The idler pulley of a food conveyor runs on two 6205 bearings (25 × 52 × 15 mm) on a fixed 25 mm axle. Inside the pulley a land 19 mm long, bored 46 mm, keeps the outer rings apart. A screw in the axle's end clamps the inner rings against a collar with up to 17 kN. Something must carry that force from one inner ring to the other without loading the balls or touching what turns. The area is washed. One is needed per machine, 12 a year.

The length is the critical size. The outer rings sit 19 mm apart, so the sleeve between the inner rings is 19 mm too. A shorter one would let the screw squeeze the bearings against each other through their balls.

An outside diameter of 32 mm stays on the 6205's inner ring and leaves 7 mm to the turning pulley. The bore is 25.2 mm, so the sleeve slides over the axle but stays near its centre. That leaves 305 mm² of section, and 17 kN gives 56 N/mm².

I turn, bore and part it from stainless bar. Sawn tube would be cheaper to cut, but both faces must be parallel or the clamped rings tilt, and a lathe gives that directly.

The part in build123d (millimetres):

```python
"""Conveyor spacer."""

from build123d import *

LOOP_W = 32
LOOP_Z = 36
ADD = Mode.ADD
CUT = Mode.SUBTRACT


def discs(d, points=((0, 0),), mode=ADD):
    if points:
        with Locations(*points):
            Circle(d / 2, mode=mode)


def pierce(d, points=((0, 0),)):
    discs(d, points, CUT)


IDLER_BEARING_ZS = (20, LOOP_Z + LOOP_W + 1 - 15)
d = 32
bore = 25.2
t = IDLER_BEARING_ZS[1] - IDLER_BEARING_ZS[0] - 15

with BuildPart() as p:
    with BuildSketch():
        discs(d)
        pierce(bore)
    extrude(amount=t)

result = p.part
```
